Removable side wall of a chiller cabinet. Sizes in mm: x outward from the middle plane, y from the rear, z from the floor.

- Outer face at x 188.5. Front mouldings begin at y 450.5; their edge slopes from y 450.5, z 597 to y 362, z 644.
- Base wall at x 187.5: M4 threads at y 50 and 428, z 108.
- Rear wall at y 1: M4 threads at x 175, z 124, 388 and 622.
- Front post: three rearward tongues, 1.5 thick, 12 high, 10 long, at x 183.25, z 270, 435 and 565, from y 450.5.
- Top cover: a lip whose inner face is at x 187.5 from z 644 up, with a guide behind it that leaves 1.5 at z 656.
- Two snap-in grips, bodies 102.7 × 19.7, at y 88 and 294, z 615. People push the cabinet here, about 60 N.
- Lets out part of 0.3 m³/s of warm air; no 12 mm finger may enter.
- Touchable metal on a 230 V unit: it must be earthed, through bare lands round its screw holes.
- Painted look. 3,000 a year.

All four edges must be held, yet there are threads only at rear and foot. The panel therefore slides forward into place. It is 1 mm DC01 sheet, punched, bent and powder coated. The inner side is masked round the five screw holes, so that bare steel meets the earthed frame.

An 8 mm rib stiffens the front edge. It has three slots of 2.0 × 13 for the tongues and widens by 3 round each. The 0.5 spare takes powder and error. The upper edge steps in by 1.2, so that it stands behind the cover's lip. A rear return takes three screws, and two tabs at the foot take one each.

Air leaves through 63 louvres in three rows, each 80 long at a pitch of 15. One punch tool makes them all. They are pressed inward, so the outside stays flat, and open about 3 mm, too little for a finger.

The grip holes are 103 × 20. The panel's stiffness at the front grip still has to be measured.

The part in CadQuery (millimetres):

```python
"""Left side, seen from the rear. It is drawn at the brief's x and then mirrored, so the result lies at negative x."""

import cadquery as cq

WIDTH = 377
HEIGHT = 660
HALF = WIDTH / 2
SKIN, POST_T = 1, 1.5  # sheet gauges
COAT_ROOM = 0.3  # for the powder on two faces of a fit
WALL_X = HALF - SKIN
SIDE_FRONT, SIDE_Z, SIDE_TAB_Z, SIDE_TOP, RETURN_X = 449.5, 116, 100, 643.5, 168
SIDE_TABS = ((6, 60), (408, 444))
SIDE_RETURN_Z = 109
SIDE_RIB_W = 8
SIDE_RIB_Z = (129, 587)
JOGGLE_Y = (5, 350.5)
JOGGLE_Z = 634
SHOULDER = ((362, SIDE_TOP), (SIDE_FRONT, 597))
LOUVRE_L, LOUVRE_W, LOUVRE_H, LOUVRE_PITCH, LOUVRES, LOUVRE_Y, LOUVRE_ROWS = 80, 10, 4, 15, 21, 52, (228, 338, 518)
GRIP_HOLE = (103, 20)
GRIP_Y = (88, 294)
GRIP_Z = 615
POST_X = 184
TENON_Z = (270, 435, 565)
TENON_SLOT = (POST_T + COAT_ROOM + 0.2, 13)
TENON_EAR = (3, 36, 12)
CLEAR = {3: 3.4, 4: 4.5, 5: 5.5, 6: 6.6, 8: 8.5}

LOUVRE_SPOTS = [(0, LOUVRE_Y + k * LOUVRE_PITCH, z) for z in LOUVRE_ROWS for k in range(LOUVRES)]
M4 = {
    "side rear": [(175, z) for z in (124, 388, 622)],
    "side foot": [(y, 108) for y in (50, 428)],
}


def outline(points):
    """A sketch through corners (u, v) or (u, v, radius)."""
    corners = [p[:2] for p in points]
    sketch = cq.Sketch().polygon(corners + corners[:1])
    for u, v, r in (p for p in points if len(p) == 3):
        sketch = sketch.vertices(cq.selectors.NearestToPointSelector((u, v, 0))).fillet(r).reset()
    return sketch


def prism(axis, points, lo, hi):
    """An outline square to X (y, z), Y (x, z) or Z (x, y), extruded from lo to hi."""
    plane, way = {"X": ("YZ", 1), "Y": ("XZ", -1), "Z": ("XY", 1)}[axis]
    return cq.Workplane(plane).workplane(offset=way * lo).placeSketch(outline(points)).extrude(way * (hi - lo))


def fold(axis, line, t, lo, hi):
    """A bent strip, with its metal left of the line and inner radii of one thickness."""
    points = [cq.Vector(*p) for p in line]
    ways = [(b - a).normalized() for a, b in zip(points, points[1:])]
    near, far = [], []
    for p, a, b in zip(points, ways[:1] + ways, ways + ways[-1:]):
        q, bend = p + cq.Vector(0, 0, 1).cross(a + b) * (t / (1 + a.dot(b))), a.cross(b).z
        radii = ((), ()) if abs(bend) < 1e-9 else ((2 * t,), (t,)) if bend > 0 else ((t,), (2 * t,))
        near.append((p.x, p.y, *radii[0]))
        far.append((q.x, q.y, *radii[1]))
    return prism(axis, near + far[::-1], lo, hi)


def louvre_hood(top, back):
    """What lies under a louvre's face: cut along its front edge, falling to the other three."""
    half, out = LOUVRE_L / 2, LOUVRE_W / 2
    slope = prism("Z", [(back, -out), (top, -out), (top - LOUVRE_H, out), (back, out)], -half, half)
    ends = prism("Y", [(back, -half), (top, -half), (top - LOUVRE_H, LOUVRE_H - half), (top - LOUVRE_H, half - LOUVRE_H), (top, half), (back, half)], -out, out)
    return slope.intersect(ends)


def louvres(hood):
    shape = hood.val()
    return cq.Workplane("XY").pushPoints(LOUVRE_SPOTS).eachpoint(lambda place: shape.moved(place))


def side_panel():
    (rear_tab, front_tab), (start, end), inset, edge = SIDE_TABS, JOGGLE_Y, HALF - SKIN - 0.2, 2.5 * SKIN
    (ear_w, ear_l, ear_top), rib = TENON_EAR, HALF - SIDE_RIB_W

    panel = prism("X", [
        (edge, SIDE_RETURN_Z), (rear_tab[0], SIDE_RETURN_Z), (rear_tab[0], SIDE_TAB_Z, 2), (rear_tab[1], SIDE_TAB_Z, 5), (rear_tab[1], SIDE_Z, 3),
        (front_tab[0], SIDE_Z, 3), (front_tab[0], SIDE_TAB_Z, 5), (front_tab[1], SIDE_TAB_Z, 5), (front_tab[1], SIDE_Z), (SIDE_FRONT, SIDE_Z), *SHOULDER[::-1],
        (end + 1.5, SIDE_TOP), (end + 1.5, JOGGLE_Z), (start - 1.5, JOGGLE_Z), (start - 1.5, SIDE_TOP), (edge, SIDE_TOP),
    ], WALL_X, HALF)
    panel = panel.union(fold("Y", [(HALF, JOGGLE_Z - 4), (HALF, JOGGLE_Z + 3), (inset, SIDE_TOP), (inset, HEIGHT - 4)], SKIN, start, end))  # joggle under the top cover
    rear_return = fold("Z", [(RETURN_X, 0), (HALF, 0), (HALF, 3)], SKIN, SIDE_RETURN_Z, SIDE_TOP)
    panel = panel.union(rear_return.edges("|Y").edges("<X").fillet(5))

    front, low, high = SIDE_FRONT - edge, SIDE_RIB_Z[0] - SKIN, SIDE_RIB_Z[1] + SKIN
    panel = panel.cut(prism("X", [(front, low), (SIDE_FRONT, low), (SIDE_FRONT, high), (front, high)], WALL_X, HALF))
    panel = panel.union(fold("Z", [(HALF, SIDE_FRONT - SIDE_RIB_W), (HALF, SIDE_FRONT), (HALF - SIDE_RIB_W, SIDE_FRONT)], SKIN, *SIDE_RIB_Z))  # stiffens the front edge
    for z in TENON_Z:  # the rib widens round each slot
        ear = [(rib, z - ear_l / 2), (rib - ear_w, z - ear_top / 2), (rib - ear_w, z + ear_top / 2), (rib, z + ear_l / 2)]
        panel = panel.union(prism("Y", ear, SIDE_FRONT - SKIN, SIDE_FRONT))
    slots = (
        cq.Workplane("XZ", origin=(0, SIDE_FRONT, 0))
        .pushPoints([(POST_X - POST_T / 2, z) for z in TENON_Z])
        .rect(*TENON_SLOT)
        .extrude(SKIN)
    )
    panel = panel.cut(slots)

    panel = panel.union(louvres(louvre_hood(WALL_X, HALF)))
    panel = panel.cut(louvres(louvre_hood(HALF, HALF + 2)))

    grips = (
        cq.Workplane("YZ", origin=(WALL_X, 0, 0))
        .pushPoints([(y, GRIP_Z) for y in GRIP_Y])
        .rect(*GRIP_HOLE)
        .extrude(SKIN)
        .edges("|X")
        .fillet(1)
    )
    rear_holes = cq.Workplane("XZ").pushPoints(M4["side rear"]).circle(CLEAR[4] / 2).extrude(-SKIN)
    foot_holes = cq.Workplane("YZ", origin=(WALL_X, 0, 0)).pushPoints(M4["side foot"]).circle(CLEAR[4] / 2).extrude(SKIN)
    return panel.cut(grips).cut(rear_holes).cut(foot_holes)


result = side_panel().mirror("YZ")
```
